Each fan of an air shower stands on four rubber mounts in the bottom of a hollow wall. This part carries two of them, on one side of the fan.

- It stands on the floor pan, 1.5 mm sheet, whose top face is the height datum.
- The mounts are 25 mm in diameter and seat 25 above the pan, 155 apart. Each has an M6 stud that points down 18 from its seat.
- The mounts' line lies 187 from the fan's middle. The fan's side plates end 165 from that middle and hang down to 8.5 above the pan.
- Once this part is in place, nothing can be reached beneath it.
- The fan weighs an estimated 12 kg: 12 x 9.81 / 4 = 29 N on each mount, plus vibration at 2800 r/min.
- It stands in room air at 5 to 40 °C.
- Eight go into a machine, 960 a year.

A stock channel laid with its legs down already has the shape: S235, 40 x 25 x 3, sawn to 205 mm. The legs are welded to the floor pan and the back is the seat, 25 above it.

- **Height.** A stud reaches 18 down from the seat. The pan lies 25 down, which leaves 7 under the stud's end.
- **Width.** The back supports the whole 25 mm mount. Its inner edge lies 187 - 20 = 167 from the fan's middle, 2 clear of the side plates. A channel 50 wide would reach 162 and foul them.
- **Threads.** No nut can be held underneath, so the two holes, 155 apart, are tapped M6. The 3 mm back gives three turns, enough for 29 N.

The ends run 25 past the holes. The channel is powder-coated with the module, its threads masked.

CAD program (CadQuery, mm):

```python
"""Base channel, drawn upside down: the seat is z = 0, and the legs rise to z = 25, where the floor pan's top face lies."""

import cadquery as cq

FAN_RAIL_X = (145, 350)
MOUNT_X = (170, 325)
CHANNEL_W, CHANNEL_H, CHANNEL_T = 40, 25, 3
FAN_RAIL_L, FAN_RAIL_MID = FAN_RAIL_X[1] - FAN_RAIL_X[0], sum(FAN_RAIL_X) / 2

length = FAN_RAIL_L
hole = 6
places = [x - FAN_RAIL_MID for x in MOUNT_X]

piece = (
    cq.Workplane("XY")
    .box(length, CHANNEL_W, CHANNEL_H, centered=(True, True, False))
    .cut(
        cq.Workplane("XY", origin=(0, 0, CHANNEL_T))
        .box(length, CHANNEL_W - 2 * CHANNEL_T, CHANNEL_H, centered=(True, True, False))
    )
    .cut(
        cq.Workplane("XY")
        .pushPoints([(x, 0) for x in places])
        .circle(hole / 2)
        .extrude(CHANNEL_T + 1)
    )
)

result = piece
```
